The lower skin of an indoor robot hides wheels and chassis and carries a touch bumper at the front. Its outer face continues the upper shell's plan: 680 x 548 mm, sides of R3500, ends of R900, corners of R132. With x forward from the middle and z from the ground, the shell's edge leaves it room up to z 246 behind x -218, z 150 between x -128 and 95, and z 197 ahead of x 150. It must clear the ground by 20 mm or more.

At the rear, three charging strips 150 mm long sit centred on it, held through 6 mm sleeves at y ±55, z 89, 112 and 135. At the nose, M4 screws enter a steel beam at y ±78, z 58, and 3 mm leads pass at y 78, z 32.5 and 189.5. The beam, up to z 70, lies 3.1 mm behind the outer face; it and six stays above it back the skirt against a 320 N push. It is fitted from below, and hangs from the floor plate by six ABS blocks, four at the sides and two at the rear, which are glued inside it at z 90 to 100 and need no holes in it. Build rate is 50 a year.

All the walls are upright, so the whole skin unrolls into one flat strip. I laser-cut it with its holes from 3 mm ABS and bend it hot round a form; at 50 a year that needs no mould. Three millimetres just fits in front of the beam. Beam and stays take the bumper's push, so the plastic mainly has to keep its shape.

The lower edge is at z 25. The upper edge follows the shell, with R45 in its bends at x -218, -128 and 95. The strip's ends meet at the rear at y -80, just outside the 150 mm charging strips, with a 0.5 mm gap for the bending tolerance. A separate ABS strip, 30 mm wide and 3 mm thick, is glued behind the gap from z 25 to 240 and holds them in line. The sleeves get 6.3 mm holes, the leads 5 mm and the M4 screws 4.5 mm.

CAD program (FreeCAD, mm):

```python
"""Skirt."""

import math
import FreeCAD as App
import Part
from FreeCAD import Vector

CLEAR = {3: 3.4, 4: 4.5, 5: 5.5, 6: 6.6, 8: 9}  # clearance holes, ISO 273
BASE_L, BASE_W, DECK_Z, CLEARANCE = 680, 548, 380, 25
SIDE_R, CORNER_R, END_R = 3500, 132, 900
FLAT = 12  # a short straight between two rolled arcs
WALL = 3
SEAM_Z = 246
DIP_Z = 150
SEAM_R = 45
SEAM_X = (-218, -128, 95, 150)
SLOT_Z = 197
EDGE_H = 15
EDGE_LEAD_Y = 78
EDGE_LEAD_HOLE = 5
JOINT_Y, JOINT_GAP = -80, 0.5  # where the skirt's ends meet, at the rear
CHARGE_Z = (89, 112, 135)
CHARGE_SCREW_Y = 55
SLEEVE_HOLE = 6.3
BEAM_SCREW = (78, 58)
Z = Vector(0, 0, 1)
SIDES = (-1, 1)


def sin(a):
    return math.sin(math.radians(a))


def cos(a):
    return math.cos(math.radians(a))


def aim(point, z, x):
    """A place at point whose own z and x run along these directions."""
    return App.Placement(point, App.Rotation(x, z.cross(x), z, "ZXY"))


def corner_centre():
    a, b = (0, BASE_W / 2 - SIDE_R), (BASE_L / 2 - END_R, 0)
    ra, rb, d = math.hypot(SIDE_R - CORNER_R, FLAT), math.hypot(END_R - CORNER_R, FLAT), math.dist(a, b)
    turn = math.atan2(b[1] - a[1], b[0] - a[0]) - math.acos((ra * ra + d * d - rb * rb) / (2 * ra * d))
    return ra * math.cos(turn), a[1] + ra * math.sin(turn)


CORNER_X, CORNER_Y = corner_centre()
SIDE_A = math.degrees(math.atan2(CORNER_X, CORNER_Y + SIDE_R - BASE_W / 2) - math.atan2(FLAT, SIDE_R - CORNER_R))
END_A = math.degrees(math.atan2(CORNER_Y, CORNER_X + END_R - BASE_L / 2) - math.atan2(FLAT, END_R - CORNER_R))


def on_corner(angle, inset=0):
    return Vector(CORNER_X + (CORNER_R - inset) * cos(angle), CORNER_Y + (CORNER_R - inset) * sin(angle), 0)


def on_end(y, end, z):
    out = Vector(end * math.sqrt(1 - (y / END_R) ** 2), y / END_R, 0)
    return aim(Vector(end * (BASE_L / 2 - END_R), 0, z) + out * END_R, out, Z.cross(out))


def bulge(a, b, r):
    """An arc of radius r from a to b, bulging to the right of the way."""
    chord = b - a
    half = chord.Length / 2
    out = Vector(chord.y, -chord.x, 0) * (0.5 / half)
    middle = (a + b) * 0.5 + out * (r - math.sqrt(r * r - half * half))
    return Part.Arc(a, middle, b).toShape()


def plan(inset=0.0):
    """The base seen from above: crowned sides and ends, blended by corner arcs."""
    side, end = on_corner(90 - SIDE_A, inset), on_corner(END_A, inset)
    side_arc = side + Vector(-cos(SIDE_A), sin(SIDE_A), 0) * FLAT
    end_arc = end + Vector(sin(END_A), -cos(END_A), 0) * FLAT
    half = [end_arc, end, side, side_arc]
    half += [Vector(-p.x, p.y, 0) for p in half[::-1]]
    ring = half + [Vector(-p.x, -p.y, 0) for p in half]
    edges = []
    for k, r in enumerate([CORNER_R, SIDE_R, CORNER_R, END_R] * 2):
        edges.append(Part.LineSegment(ring[2 * k], ring[2 * k + 1]).toShape())
        edges.append(bulge(ring[2 * k + 1], ring[(2 * k + 2) % 16], r - inset))
    return Part.Face(Part.Wire(edges))


def band(outer, inner, low, high):
    """An upright wall that follows the plan between two insets."""
    up = Vector(0, 0, high - low)
    wall = plan(outer).extrude(up).cut(plan(inner).extrude(up))
    return wall.translated(Vector(0, 0, low))


def below_seam():
    """All that lies under the skirt's upper edge, right through the base."""
    points = [(-BASE_L, 0), (BASE_L, 0), (BASE_L, SLOT_Z)]
    points += zip(SEAM_X[::-1], (SLOT_Z, DIP_Z, DIP_Z, SEAM_Z))
    points += [(-BASE_L, SEAM_Z), (-BASE_L, 0)]
    area = Part.Face(Part.makePolygon([Vector(x, -BASE_W, z) for x, z in points]))
    prism = area.extrude(Vector(0, 2 * BASE_W, 0))
    bends = [e for e in prism.Edges
             if e.BoundBox.YLength > BASE_W and SEAM_X[0] - 1 < e.CenterOfMass.x < SEAM_X[2] + 1]
    return prism.makeFillet(SEAM_R, bends)


CHARGE_SCREWS = [on_end(s * CHARGE_SCREW_Y, -1, z) for z in CHARGE_Z for s in SIDES]
EDGE_Z = (CLEARANCE, SLOT_Z - EDGE_H)
EDGE_LEADS = [on_end(EDGE_LEAD_Y, 1, z + EDGE_H / 2) for z in EDGE_Z]
BEAM_SCREWS = [on_end(s * BEAM_SCREW[0], 1, BEAM_SCREW[1]) for s in SIDES]

skirt = band(0, WALL, CLEARANCE, DECK_Z).common(below_seam())

joint = Part.makeBox(JOINT_GAP, 2 * DECK_Z, 4 * WALL, Vector(-JOINT_GAP / 2, -DECK_Z, -2 * WALL))
cuts = [joint.transformed(on_end(JOINT_Y, -1, 0).toMatrix())]
for places, d in ((CHARGE_SCREWS, SLEEVE_HOLE), (EDGE_LEADS, EDGE_LEAD_HOLE), (BEAM_SCREWS, CLEAR[4])):
    hole = Part.makeCylinder(d / 2, 4 * WALL, Vector(0, 0, -2 * WALL))
    cuts += [hole.transformed(place.toMatrix()) for place in places]

result = skirt.cut(cuts)
Part.show(result)
```
